Two radars of a spraying drone are to hang in one housing under its nose. The datum lies on the centre line, where the level of the nose's flat underside meets the forward radar's mounting plane. The underside itself starts 23 mm behind the datum; ahead of that hangs a camera, 38 mm high and 30 mm deep, which tilts by 20° either way about an axis 7 mm ahead of the datum and 23 mm above it. The nose offers four points for 2.9 mm tapping screws, 35 and 67 mm behind the datum at ±25 mm, and a 14 mm cable hole 51 mm behind. The forward radar has a plate 96 mm wide, with M3 screws at ±40 mm, 13 and 59 mm down, and its lead enters 31 mm down. The height radar looks at the ground: its 60 x 89 mm flange sits 47 mm down, centred 43 mm behind, with 2.9 mm tapping screws at ±40 mm, and its body hangs 19 mm below that. They weigh 120 and 90 g and must keep their aim in vibration and wash water. 1,500 housings are needed a year.

Aim matters more than strength here, since both radars together weigh 210 g. PA6-GF30 is stiff for a plastic, and one moulding fixes the angle between the two.

The box is 79 mm long, 96 mm wide and 67 mm deep, with 2.5 mm walls, and opens downward. That opening lets the height radar see the ground and lets the core out, with 0.6° of draft. The front wall leans back by that draft, so the forward radar looks up by 0.6°. The inside is about 74 x 91 mm at the rim, enough for the 60 x 89 mm flange. The radar's face ends 1 mm inside the rim, which shields its edges.

The roof's front edge has a 2 mm chamfer to clear the camera: as that tilts up by 20°, its lower rear edge passes with about 0.75 mm to spare, where a sharp edge would leave less than 0.1 mm.

Two ribbed posts hang from the roof to the height radar's flange. They are hollow from above, so that the thick section doesn't sink. The hollow is 35 mm deep and leaves 3 mm solid above the screw's hole; at 28 mm deep it would leave 10 mm, 6.5 mm thick, which could still sink or hold a void. The forward radar's four screws pass through the front wall into two threaded strips inside. Those holes and the one for its lead run across the mould's opening, so they are drilled afterwards; the roof's holes are moulded.

CAD program (CadQuery, mm):

```python
"""Radar box. Open below for the height radar; the forward radar is screwed to its front.
Drawn in the aircraft's axes, x toward the tail and z up; the datum is at (-365, 0, 441).
The front wall stands at x = -365 at the rim, and 0.7 further back at the roof."""

import math
import cadquery as cq

CHIN_Z = 441
RADAR_WAY_X = -314
RADAR_WAY_Z = 410
RADAR_X, RADAR_BOX_TO, RADAR_BOX_W, RADAR_BOX_Z, RADAR_SCREWS = -365, -286, 96, 374, ((40, 382), (40, 428))
RADAR_BOX_SCREWS, HEIGHT_RADAR_AT, HEIGHT_RADAR_SCREW_Y = ((-330, 25), (-298, 25)), -322, 40
WALL = 2.5
DRAFT = 0.6
HEIGHT_RADAR_Z = RADAR_BOX_Z + 20


def both_sides(spots):
    return [(x, side * y) for x, y in spots for side in (-1, 1)]


def down_from(z):
    """A workplane at height z that looks down."""
    return cq.Workplane(cq.Plane(origin=(0, 0, z), xDir=(1, 0, 0), normal=(0, 0, -1)))


def tapered(length, width, r, height):
    """A block with rounded corners that stands on the rim and narrows upward by its draft."""
    profile = cq.Sketch().rect(length, width).vertices().fillet(r)
    return (
        cq.Workplane("XY", origin=((RADAR_X + RADAR_BOX_TO) / 2, 0, RADAR_BOX_Z))
        .placeSketch(profile)
        .extrude(height, taper=DRAFT)
    )


box = tapered(RADAR_BOX_TO - RADAR_X, RADAR_BOX_W, 3, CHIN_Z - RADAR_BOX_Z)

# a 2 mm chamfer clears the tilting camera
chamfer_x = RADAR_X + 2.7
box = box.cut(
    cq.Workplane("XZ")
    .polyline([(chamfer_x - 5, CHIN_Z - 5), (chamfer_x + 5, CHIN_Z + 5), (chamfer_x - 5, CHIN_Z + 5)])
    .close()
    .extrude(RADAR_BOX_W, both=True)
)

box = box.cut(
    tapered(RADAR_BOX_TO - RADAR_X - 2 * WALL, RADAR_BOX_W - 2 * WALL, 1.5, CHIN_Z - WALL - RADAR_BOX_Z)
)

# posts for the height radar, each with a rib to the side wall
posts = both_sides([(HEIGHT_RADAR_AT, HEIGHT_RADAR_SCREW_Y)])
ribs = both_sides([(HEIGHT_RADAR_AT, HEIGHT_RADAR_SCREW_Y * 1.08)])
box = (
    box.union(
        down_from(CHIN_Z - 2).pushPoints(posts).circle(7.2 / 2).extrude(CHIN_Z - 2 - HEIGHT_RADAR_Z, taper=DRAFT)
    )
    .union(
        down_from(CHIN_Z - 2)
        .pushPoints(ribs)
        .rect(2.4, HEIGHT_RADAR_SCREW_Y * 0.16)
        .extrude(CHIN_Z - 4 - HEIGHT_RADAR_Z, taper=DRAFT)
    )
    .cut(cq.Workplane("XY", origin=(0, 0, HEIGHT_RADAR_Z)).pushPoints(posts).circle(2.35 / 2).extrude(9))
    .cut(down_from(CHIN_Z).pushPoints(posts).circle(4.2 / 2).extrude(35, taper=DRAFT))
)

# screws and cable way in the roof
box = box.cut(
    down_from(CHIN_Z).pushPoints(both_sides(RADAR_BOX_SCREWS)).circle(3.2 / 2).extrude(WALL)
).cut(down_from(CHIN_Z).center(RADAR_WAY_X, 0).circle(14 / 2).extrude(WALL))

# cable way and screws of the forward radar; the screws stand square to the drafted front wall
tilt = math.radians(DRAFT)
front = cq.Plane(
    origin=(RADAR_X, 0, RADAR_BOX_Z),
    xDir=(0, 1, 0),
    normal=(math.cos(tilt), 0, -math.sin(tilt)),
)
box = box.cut(cq.Workplane("YZ", origin=(RADAR_X - 1, 0, RADAR_WAY_Z)).circle(8 / 2).extrude(6)).cut(
    cq.Workplane(front)
    .workplane(offset=-1)
    .pushPoints([(side * y, z - RADAR_BOX_Z) for y, z in RADAR_SCREWS for side in (-1, 1)])
    .circle(3.2 / 2)
    .extrude(5)
)

result = box
```
